- Makes the opening where a fruit peeler's spindle comes up through the deck, and carries the spindle unit underneath.
- Datum: z = 0 at the deck's top, on the spindle's axis. The deck is 2 mm 304 sheet, with its hole cut to suit this part.
- Bearing housing, from below: flange 92 across with its face at z = −12, four M6 screws on a 76 mm circle, and a 50 mm spigot up to z = 6 with an O-ring, 47 x 2, at z = −3.
- A splash collar turns above: its skirt has a 60 mm bore and hangs down to z = 4.
- Load: 280 N downward, from a person leaning on the fruit and the weight of fruit, spindle and motor.
- Juice runs over the deck; 200 a year.

This piece is welded to thin sheet, and the heat will pull it out of round. So it has no bearing seat. The bore is 50.3 mm, 0.15 mm clear of the spigot all round, and the O-ring closes the gap with about 17 % squeeze. A wider mouth at the bottom leads the ring in.

It is turned from 304. The neck, 58 mm across, passes up through the deck and stands 6 mm above it, so a film of juice can't run into the bore. The collar's skirt overlaps it by 2 mm in height, with 1 mm of gap all round.

The flange lies under the deck. It is 92 mm across, to match the housing, and 10 mm thick, and the M6 screws reach 8 mm into it, eight turns of thread. They carry 70 N each. The threads end under the sheet, so no juice gets in from above.

CAD program (CadQuery, mm):

```python
"""Deck boss. Here z = 0 is the flange's underside, 12 mm below the deck's top; deck_z, boss_z and boss_top are heights from the floor."""

import cadquery as cq

sheet = 2
deck_z = 365
boss_d, boss_h = 58, 6
boss_flange_d, boss_flange_t, boss_bore, boss_pcd = 92, 10, 50.3, 76
boss_z, boss_top = deck_z - sheet - boss_flange_t, deck_z + boss_h


def turned(*profile):
    """A round piece from its half section, as (diameter, z)."""
    return cq.Workplane("XZ").polyline([(d / 2, z) for d, z in profile]).close().revolve()


top = boss_top - boss_z
result = (
    turned((boss_bore + 1.5, 0), (boss_flange_d, 0), (boss_flange_d, boss_flange_t), (boss_d, boss_flange_t), (boss_d, top - 0.5),
           (boss_d - 1, top), (boss_bore, top), (boss_bore, 2))
    .faces("<Z")
    .workplane(origin=(0, 0, 0))
    .polarArray(boss_pcd / 2, 45, 360, 4)
    .hole(6)
)
```
